A robot's forearm is a cast box with a belt drive on each side; this cover closes a side. Both sides look alike from outside, so one design should serve: 2,000 a year, two per arm. Origin: the wrist axis on the casting's side face; x toward the elbow; mm.

- Outline: R47 nose, ±55 high from about x 46 to 175, ±50 at x 244.
- The elbow's face, at x 245, turns against it.
- Nine M3 threads: three at R42 (180° and ±55° from it), x 48 and 160 at ±50, x 239 at ±33.
- Foam gasket, 1.5 thick, squeezed to 1.
- Pulleys at (0, 0) and (103, −22) stand 11 out, with 20 free between the belt's strands. The motor's plate is flush with the face.
- When folded, the arm's cheeks pass 18 out.
- A hand's push must not reach the pulleys.

Between pulleys 11 mm out and cheeks 18 mm out there is little depth. The cover is 15 mm high on a 1 mm gasket gap, so it ends at 16 mm. With a 2 mm wall its inside clears the motor pulley by 3 mm.

A wall that thin gives under a hand, so two hollow 6 mm posts reach down to the rim's plane. One stands between the belt's strands, the other just beyond the motor pulley. Near them a pressed cover lands after 1 mm, with 2 mm left over the motor pulley. The wrist pulley is 61 mm from the nearest post, too far to be guarded by it. Taken as a disc of R45 clamped all round, whose rim can draw in (E 2,300 N/mm²), and with its stretching counted, a 2 mm top bends 1.9 mm there under 100 N. It touches the pulley at 190 N, which a hand can exceed when someone leans on it. So the top is thickened inward to 3 mm from the nose to x 45. That leaves 2 mm over the wrist pulley, but by the same sum it touches only at 320 N. The thicker part runs out in a slope 3 mm long, so that its end shows less on the outside. Toward the elbow, three cross ribs 4 mm high stiffen the top. They are 1.1 mm at the root, about half the wall, to limit sink marks.

It is moulded in flame-retardant ABS. The outline is symmetrical, so one mould makes both sides. Collars 1 mm high set the gasket's gap. Four round holes locate the cover, and five slots toward its ends take up shrinkage.

The model, in build123d:

```python
"""Forearm cover. Its rim lies on z = 0, 1 mm out from the casting's side face; z points outward."""

import math
from collections import namedtuple
from functools import cache
from build123d import *

FOREARM = 338
UP, DOWN, FAR, NEAR, REAR, FRONT = (Vector(v) for v in ((0, 0, 1), (0, 0, -1), (0, 1, 0), (0, -1, 0), (1, 0, 0), (-1, 0, 0)))
HALF = 58  # half the width of shoulder, elbow and forearm
DRAFT = 1.1
SLOPE = math.tan(math.radians(DRAFT))
LEAD = 0.5  # lead-in chamfers
GASKET = 1
COLLAR_D = 6
SCREW_INSET, NOTCH, NOTCH_FLOOR = 5, 7, 4  # cover screws: from the edge, width of their notch, plastic under the head
COVER_SLOT, SLOTS_FROM = 4.2, 100  # length of the slots that take up a long cover's shrinkage, and how far from its middle they begin
ELBOW_FRONT = -93
SEAM_HALF = 50  # half the height at the elbow's face
NOSE_R, FOREARM_HALF_H, FOREARM_END = 47, 55, FOREARM + ELBOW_FRONT - 1
FOREARM_BROW, FOREARM_BROW_R, FOREARM_WAIST, FOREARM_WAIST_R = 46, 120, 175, 400
FOREARM_SIDE = 42
FOREARM_COVER_H, FOREARM_COVER_EDGE, FOREARM_COVER_WALL = HALF - FOREARM_SIDE - GASKET, 11, 2
FOREARM_SCREW_X, NOSE_SCREW_ANGLE, END_SCREW_Z = (48, 160), 55, 33
PITCH = {3: 0.5, 4: 0.7, 5: 0.8, 6: 1, 8: 1.25, 10: 1, 16: 1.5}  # coarse threads, but fine ones for M10 and M16
CLEAR = {3: 3.4, 4: 4.5, 5: 5.5, 6: 6.6, 8: 9}  # ISO 273, medium
POINT = math.tan(math.radians(20))  # height of a 140 degree drill point over its radius
COVER_POSTS, COVER_POST_D, COVER_RIBS_X, COVER_RIB = ((60, -13), (123, -22)), 6, (145, 175, 205), (1.1, 4)  # the posts keep a pressed cover off the motor pulley; the ribs stiffen its top
COVER_NOSE_WALL, COVER_NOSE_END = 3, 45  # the top is thicker over the wrist pulley, which is too far from the posts


def facing(way, at=(0, 0, 0)):
    """The plane through a point that looks along one of the six ways."""
    return Plane(at, x_dir=(0, 1, 0) if abs(way.X) > 0.5 else (1, 0, 0), z_dir=way)


def side(y):
    """The plane at y on which side views are sketched, as (x, z)."""
    return Plane.XZ.offset(-y)


def polar(r, angle):
    return r * math.cos(math.radians(angle)), r * math.sin(math.radians(angle))


def outline(points, radius=0):
    """A polygon's face. A third number of a point is that corner's own radius."""
    with BuildSketch() as sketch:
        area = sum(a[0] * b[1] - b[0] * a[1] for a, b in zip(points, [*points[1:], points[0]]))
        Polygon(*[p[:2] for p in (points if area > 0 else points[::-1])], align=None)
        for p in points:
            if r := (p[2] if len(p) > 2 else radius):
                fillet(sketch.vertices().sort_by_distance((*p[:2], 0))[0], r)
    return sketch.face()


def oblong(u0, u1, v0, v1, radius=0):
    return outline([(u0, v0), (u1, v0), (u1, v1), (u0, v1)], radius)


def across(face, y0, y1, mode=Mode.ADD, taper=0):
    """Extrudes a side view from y0 to y1."""
    return extrude(side(y0) * face, abs(y1 - y0), dir=FAR if y1 > y0 else NEAR, taper=taper, mode=mode) if not taper else add(drafted(face, y0, y1, taper), mode=mode)


def drafted(face, y0, y1, taper):
    with BuildPart() as prism:
        extrude(face, abs(y1 - y0), taper=taper)
        if y1 > y0:
            mirror(about=Plane.XY, mode=Mode.REPLACE)
    return side(y0) * prism.solid()


def upright(face, z0, z1, mode=Mode.ADD, taper=0):
    """Extrudes a plan view from z0 up to z1."""
    return extrude(Plane.XY.offset(z0) * face, z1 - z0, dir=UP, taper=taper, mode=mode)


def turned(profile, mode=Mode.ADD, on=Plane.XY):
    """Revolves a half section of (radius, height) points about a plane's normal."""
    return revolve(on.location * (Plane.XZ * outline(profile)), Axis(on.origin, on.z_dir), mode=mode)


Bore = namedtuple("Bore", "name way at d height cored fit", defaults=[0, False])  # cored: the hole that is there before; a fit has a lead-in
Holes = namedtuple("Holes", "name way points d depth kind", defaults=["drill"])  # kind: drill, tap, ream, flat, or bore after a drill; points lie in the mouth


def drilled(holes):
    """Diameter and depth of the drill that goes first."""
    if holes.kind == "tap":
        return round(holes.d - PITCH[holes.d], 1), holes.depth + 2 * PITCH[holes.d]
    return (round(holes.d - 0.2, 1), holes.depth + 1) if holes.kind == "ream" else (holes.d, holes.depth)


def cutters(feature):
    with BuildPart() as tool:
        if isinstance(feature, Holes):
            d, depth = drilled(feature)
            step = [(feature.d / 2, -feature.depth), (d / 2, -feature.depth)] if d < feature.d else []
            turned([(0, 0), (feature.d / 2, 0), *step, (d / 2, -depth), (0, -depth - POINT * d / 2 * (feature.kind not in ("flat", "bore")))])
        elif isinstance(feature, Bore):
            r, h = feature.d / 2, feature.height
            turned([(0, 0), (r, 0), *([(r, h - LEAD), (r + LEAD, h)] if feature.fit else [(r, h)]), (0, h)])
    return [facing(feature.way, p).location * tool.solid() for p in (feature.points if isinstance(feature, Holes) else [feature.at])]


def machine(features):
    for feature in features:
        add(cutters(feature), mode=Mode.SUBTRACT)


def round_piece(profile, features=()):
    with BuildPart() as piece:
        turned(profile)
        machine(features)
    return piece.part


def forearm_outline(inset=0.0, end=FOREARM_END):
    """Side view of the forearm from its nose to x = end."""
    r, high = NOSE_R - inset, FOREARM_HALF_H - inset
    rise = math.atan2(FOREARM_HALF_H, FOREARM_BROW) - math.asin(NOSE_R / math.hypot(FOREARM_BROW, FOREARM_HALF_H))
    fall = math.atan2(FOREARM_HALF_H - SEAM_HALF, FOREARM_END - FOREARM_WAIST)
    brow, waist = FOREARM_BROW + inset * math.tan(rise / 2), FOREARM_WAIST - inset * math.tan(fall / 2)
    top = [(-r * math.sin(rise), r * math.cos(rise)), (brow, high), (waist, high), (end, high - (end - waist) * math.tan(fall))]
    with BuildSketch() as sketch:
        with BuildLine():
            Polyline(*[(x, -z) for x, z in top], *top[::-1])
            ThreePointArc(top[0], (-r, 0), (top[0][0], -top[0][1]))
        make_face()
        for x, radius in ((brow, FOREARM_BROW_R), (waist, FOREARM_WAIST_R)):
            fillet(sketch.vertices().filter_by_position(Axis.X, x - 0.1, x + 0.1), radius - inset)
    return sketch.face()


def forearm_screws():
    """(x, y, outward angle) of the nine screws of a forearm cover."""
    return ([(*polar(NOSE_R - SCREW_INSET, 180 + a), 180 + a) for a in (-NOSE_SCREW_ANGLE, 0, NOSE_SCREW_ANGLE)]
            + [(x, s * (FOREARM_HALF_H - SCREW_INSET), s * 90) for x in FOREARM_SCREW_X for s in (1, -1)]
            + [(FOREARM_END - SCREW_INSET, s * END_SCREW_Z, 0) for s in (1, -1)])


def notched(screws, wall, height):
    """Cuts the screws' notches from a cover's outside or, with a wall, their bosses from its inside."""
    with BuildSketch() as slot:
        SlotCenterPoint((6, 0), (0, 0), NOTCH + 1.6 * wall)
    with BuildPart() as notch:
        upright(slot.face(), -1 if wall else NOTCH_FLOOR, height + 1, taper=-DRAFT)
    add([Location((x, y, 0), angle) * notch.solid() for x, y, angle in screws], mode=Mode.SUBTRACT)


@cache
def forearm_cover_form(wall=0.0):
    with BuildPart() as form:
        upright(forearm_outline(wall, FOREARM_END - wall), 0, FOREARM_COVER_H - wall, taper=2)
        fillet(form.faces().sort_by(Axis.Z)[-1].edges().sort_by(Axis.X)[:-1], FOREARM_COVER_EDGE - wall)
        notched(forearm_screws(), wall, FOREARM_COVER_H)
        if wall:
            stiffened(FOREARM_COVER_H - wall)
    return form.part


def stiffened(top):
    """Leaves a forearm cover's thicker nose, ribs and hollow posts standing in the room under its top."""
    (root, height), r = COVER_RIB, COVER_POST_D / 2
    low, high = FOREARM_COVER_H - COVER_NOSE_WALL, top + 1
    nose = outline([(-NOSE_R, high), (-NOSE_R, low), (COVER_NOSE_END, low), (COVER_NOSE_END + 3 * (high - low), high)])  # it runs out in a slope of 1 in 3
    across(nose, -FOREARM_HALF_H, FOREARM_HALF_H, Mode.SUBTRACT)
    for x in COVER_RIBS_X:
        tip = root / 2 - SLOPE * height
        across(outline([(x - root / 2, top), (x - tip, top - height), (x + tip, top - height), (x + root / 2, top)]), -FOREARM_HALF_H, FOREARM_HALF_H, Mode.SUBTRACT)
    for p in COVER_POSTS:
        lean = SLOPE * top / 2
        turned([(r - root, top), (r - root + lean, 0), (r - lean, 0), (r, top)], Mode.SUBTRACT, Plane(Vector(p)))


def collars(screws):
    collar = round_piece([(0, -GASKET), (COLLAR_D / 2 - 0.1, -GASKET), (COLLAR_D / 2, 0), (0, 0)])
    return [Pos(x, y) * collar for x, y, *_ in screws]


def cover_holes(screws):
    """Round holes near a cover's middle place it; those toward its ends are slots along it."""
    points = [Vector(x, y) for x, y, *_ in screws]
    middle = sum(points, Vector()) / len(points)
    with BuildPart() as holes:
        with BuildSketch(Plane.XY.offset(-GASKET)):
            for p in points:
                away = p - middle
                with Locations(p):
                    if away.length > SLOTS_FROM:
                        SlotOverall(COVER_SLOT, CLEAR[3], rotation=90 * (abs(away.Y) > abs(away.X)))
                    else:
                        Circle(CLEAR[3] / 2)
        extrude(amount=NOTCH_FLOOR + GASKET)
    return holes.solids()


form = forearm_cover_form
wall = FOREARM_COVER_WALL
screws = forearm_screws()
mirrored = False

with BuildPart() as shell:
    add(form())
    add(form(wall), mode=Mode.SUBTRACT)
    add(collars(screws))
    add(cover_holes(screws), mode=Mode.SUBTRACT)
    if mirrored:
        mirror(about=Plane.XZ, mode=Mode.REPLACE)

result = shell.part
```
